- Holds a three-lens objective and moves it 15 mm to focus.
- Datum: rear face, z = 0, with z forward.
- Runs in a collar with a 50 mm guide bore, 5 mm long. Behind this the collar has a six-start female thread, Tr58×12 (P2), 56 mm at its crests.
- Stops: a lip with a 53 mm bore behind the tube, and the collar's wall 21.5 mm ahead of that lip.
- Glass: 42 mm across, fitted from the rear. The convex front lens seats at z = 81 and needs 38 mm clear.
- The stack is held from behind by an M44×0.75 ring; its thread lies from z = 42.3 to 48.3 and must be able to go 1.5 mm further.
- A hand grip with a female M48×0.75 thread seats at z = 76 and takes 6 mm of thread.
- Loads: 200 N sideways at z = 87; 5 N·m at the stops.
- Volume: 3,000 a year.

With 21.5 mm between the stops and 15 mm of travel, the rear flange is 6.5 mm long. Its two faces are the focus stops. It carries the six-start thread, 57.9 mm over the crests, and is guided on them.

The tube is turned from 6061 and hard anodised, because thread and outside both slide. The outside is 49.9 mm, 0.1 mm under the guide bore.

The lens bore is 42.2 mm and ends in a lip 1 mm thick with a 38 mm opening, so the front lens needs no ring of its own. Lens seat, retainer thread and focus thread are cut in one chucking, which keeps the glass on the axis of movement. The M44 thread and its relief run to z = 49.8 and give the ring its 1.5 mm of reserve. Behind it the bore opens to 45 mm, so the ring passes freely.

The wall there is 2.45 mm. At full extension the side load puts 200 N × 75.5 mm = 15 N·m on it at the collar, about 4 MPa.

The part in CadQuery (millimetres):

```python
"""Lens tube."""

from math import radians, sqrt, tan
import cadquery as cq


class Thread:  # metric fine, with the width of its relief groove
    def __init__(self, d, pitch, relief):
        self.d, self.pitch, self.relief = d, pitch, relief


class Lens:  # the radii of its faces, and its thickness on the axis
    def __init__(self, front, rear, t):
        self.front, self.rear, self.t = front, rear, t


CELL_THREAD = Thread(48, 0.75, 1.6)
LENS_THREAD = Thread(44, 0.75, 1.6)
THREAD_L = 8  # of the retainer's thread in the tube, with its relief
EDGE = 0.3
RUN_PLAY, GLASS_PLAY = 0.1, 0.2  # on diameter: of the sliding fits, which run in PFPE grease for 200 C, and of the glass in its bore
BAYONET_L = 49
BARREL_L = 52
BIG_CORD, CUSHION_GAP = 2, 1.6  # the cushion: an O-ring between the retainer and the rear lens, squeezed 20%
SHOULDER_SEAT = 4
FLANGE_L = 12.5
GATE_L = 73.5
SLOT_Z = 45
SLOT_T = 5
LIP_T = 1.5
GUIDE_Z = -0.5
HELIX_D, HELIX_PITCH, HELIX_STARTS, HELIX_ANGLE = 58, 2, 6, 30
HELIX_ROOT = 55.7
HELIX_TIP = 0.75
HELIX_L = 6.5
HELIX_RELIEF = 2.5
HELIX_CHAMFER = 0.9
TUBE_D, TUBE_L = 50, 76
TUBE_SPIGOT, TUBE_BORE, TUBE_LIP = 6, 45, 1  # the glass goes in from behind, against the lip
CLEAR_D = 38
FRONT_LENS = Lens(34, None, 9.5)  # plano-convex
MIDDLE_LENS = Lens(60, 31, 4)  # biconcave
REAR_LENS = Lens(78, 44, 10)  # biconvex
LENS_D, STOP_D, SPACER_L, SPACER_BORE = 42, 26, 6.5, 34  # the middle lens's blackened flat rims are the stop
NOSE_L, TAKE_UP = 3, 1.5  # the retainer's nose presses the cushion, and can follow a shorter stack
HELIX_LEAD, HELIX_END = HELIX_STARTS * HELIX_PITCH, GUIDE_Z - HELIX_RELIEF / 2
LIP_Z = SLOT_Z + SLOT_T + LIP_T


def sag(radius, d):
    """How far a lens's face falls away from its vertex at that diameter."""
    return radius - sqrt(radius**2 - d**2 / 4)


MIDDLE_RIM = MIDDLE_LENS.t + sag(MIDDLE_LENS.front, STOP_D) + sag(MIDDLE_LENS.rear, STOP_D)
BARREL_AT = BAYONET_L
SHOULDER_AT = BARREL_AT + BARREL_L
GATE_AT = SHOULDER_AT + SHOULDER_SEAT - FLANGE_L
COLLAR_AT = GATE_AT + GATE_L
TUBE_AT = GATE_AT + LIP_Z
LENS_SEAT = TUBE_L + TUBE_SPIGOT - TUBE_LIP
FRONT_LENS_AT = TUBE_AT + LENS_SEAT + sag(FRONT_LENS.front, CLEAR_D + 2 * EDGE) - FRONT_LENS.t
MIDDLE_LENS_AT = FRONT_LENS_AT - SPACER_L - MIDDLE_RIM
REAR_LENS_AT = MIDDLE_LENS_AT - SPACER_L + sag(REAR_LENS.front, SPACER_BORE + 2 * EDGE) - REAR_LENS.t
NOSE_AT = REAR_LENS_AT + sag(REAR_LENS.rear + CUSHION_GAP / 2, LENS_D - BIG_CORD) - CUSHION_GAP
LENS_THREAD_FLOOR = round(NOSE_AT - NOSE_L + TAKE_UP - TUBE_AT, 1)
TUBE_HELIX_END = COLLAR_AT + HELIX_END - TUBE_AT - HELIX_PITCH / 2  # the tube's grooves lie between the collar's


def boss(d, z0, z1):
    return cq.Workplane("XY", origin=(0, 0, z0)).circle(d / 2).extrude(z1 - z0)


def neck_d(thread):
    return thread.d - 1.5 * thread.pitch


def undercut_d(thread):
    return thread.d + 0.4


def spigot(thread, shoulder, end):
    """An outside thread with its relief at the shoulder and its chamfer at the end."""
    crest = boss(thread.d, shoulder + thread.relief, end).faces(">Z").edges().chamfer(0.6 * thread.pitch)
    return boss(neck_d(thread), shoulder, end).union(crest)


def socket(thread, mouth, floor):
    """An inside thread with its relief at the floor."""
    return boss(thread.d, mouth, floor).union(boss(undercut_d(thread), floor - thread.relief, floor))


def helicoid(body, root_d, crest_d, end):
    """Cuts the helicoid's grooves, for two turns up to that z."""
    depth = 1.1 * (crest_d - root_d) / 2
    mouth = HELIX_TIP + 2 * abs(depth) * tan(radians(HELIX_ANGLE / 2))
    r = root_d / 2
    turn = (
        cq.Workplane("XZ")
        .polyline([(r, -HELIX_TIP / 2), (r + depth, -mouth / 2), (r + depth, mouth / 2), (r, HELIX_TIP / 2)])
        .close()
        .sweep(cq.Wire.makeHelix(HELIX_LEAD, HELIX_LEAD, r), isFrenet=True)
    )
    for i in (1, 2):
        for start in range(HELIX_STARTS):
            groove = turn.rotate((0, 0, 0), (0, 0, 1), start * 360 / HELIX_STARTS)
            body = body.cut(groove.translate((0, 0, end - i * HELIX_LEAD)))
    return body


crest_d, front = HELIX_D - RUN_PLAY, TUBE_L + TUBE_SPIGOT
flange = boss(crest_d, 0, HELIX_L).edges("%CIRCLE").chamfer(HELIX_CHAMFER)  # its two faces are the focus stops
tube = (
    boss(TUBE_D - RUN_PLAY, 0, TUBE_L)
    .faces(">Z").edges().chamfer(EDGE)
    .union(flange)
    .union(spigot(CELL_THREAD, TUBE_L, front))
    .cut(boss(CLEAR_D, 0, front))
    .cut(boss(LENS_D + GLASS_PLAY, 0, LENS_SEAT))
)
tube = tube.edges("%CIRCLE").edges(cq.selectors.RadiusNthSelector(0)).edges("<Z").chamfer(EDGE)
tube = (
    tube.cut(socket(LENS_THREAD, 0, LENS_THREAD_FLOOR))
    .cut(boss(TUBE_BORE, 0, LENS_THREAD_FLOOR - THREAD_L))
    .faces("<Z").edges(cq.selectors.RadiusNthSelector(0)).chamfer(EDGE)
)

result = helicoid(tube, HELIX_ROOT, crest_d, TUBE_HELIX_END)
```
